Hang a valve box on the side of a robot's elbow. The elbow's casting offers a level pad, 100 mm long and 68 mm wide, with four M8 threads.

Datum: the centre of the pad's top, x along the forearm, y across it, z up. The threads are at x ±30 and y ±18. The box's backing plate stands upright, with its inner face at y = -265. Its four M6 screws come from outside, at x ±25 and at z = -31 and -65. A cloth bag fills the space between pad and box, so nobody can reach behind that plate.

Box, fittings and hoses weigh 10 kg, centred at y = -315. Allow three times their weight when the arm brakes. Foam and water reach the outer end daily. One per robot, 300 a year.

The load hangs 281 beyond the pad's edge. At three times its weight that is 10 x 9.81 x 3 x 0.281 = 83 N m.

One strip of 304, 84 wide and 10 thick, takes it at 83,000 / (84 x 10² / 6) = 59 MPa. A thinner welded bracket with ribs would be lighter, but it would need a larger opening in the cloth and give dirt more corners.

The strip is cut by laser and bent once, with an inner radius of 20. The level leg is 297 long and lies across the pad. The other drops 87 and carries the box.

Nobody can hold nuts inside the bag, so the four box holes are tapped M6 through the full 10. The upper pair sits 11 below the end of the bend, where the sheet is flat. The pad holes are 9, for M8.

The part in CadQuery (millimetres):

```python
"""Box bracket. The brief's datum, the centre of the pad's top, lies at x = 80, y = 0, z = 250 here."""

import cadquery as cq

CLEAR = {3: 3.4, 4: 4.5, 5: 5.5, 6: 6.6, 8: 9, 10: 11, 12: 13.5, 16: 17.5, 20: 22}


def grid(wide, high, x=0, y=0):
    return [(x + i * wide / 2, y + j * high / 2) for i, j in ((1, 1), (-1, 1), (-1, -1), (1, -1))]


PAD_Z, PAD_X, PAD_SCREWS = 250, 80, grid(60, 36)  # the equipment pad on top
BOX_BACK_Y = -270
BOX_X = 79
BOX_Z = 197
BOX_SCREWS = grid(50, 34, PAD_X - BOX_X, 5)
BACKING_T, BRACKET_T, BRACKET_BEND, BRACKET_W = 5, 10, 20, 84
BRACKET_FOLDS = [(32, PAD_Z + BRACKET_T), (BOX_BACK_Y + BACKING_T, PAD_Z + BRACKET_T), (BOX_BACK_Y + BACKING_T, BOX_Z - 24)]  # y, z

(front, top), (back, _), (_, bottom) = BRACKET_FOLDS

bracket = (
    cq.Workplane("YZ", origin=(PAD_X - BRACKET_W / 2, 0, 0))
    .polyline(BRACKET_FOLDS + [(back + BRACKET_T, bottom), (back + BRACKET_T, top - BRACKET_T), (front, top - BRACKET_T)])
    .close()
    .extrude(BRACKET_W)
    # the bend, inside and outside
    .edges(cq.selectors.NearestToPointSelector((PAD_X, back + BRACKET_T, top - BRACKET_T)))
    .fillet(BRACKET_BEND)
    .edges(cq.selectors.NearestToPointSelector((PAD_X, back, top)))
    .fillet(BRACKET_BEND + BRACKET_T)
    # equipment pad screws
    .copyWorkplane(cq.Workplane("XY", origin=(PAD_X, 0, top)))
    .pushPoints(PAD_SCREWS)
    .hole(CLEAR[8], BRACKET_T)
    # box screws
    .copyWorkplane(cq.Workplane("XZ", origin=(BOX_X, back, BOX_Z)))
    .pushPoints(BOX_SCREWS)
    .hole(6, BRACKET_T)
)

result = bracket
```
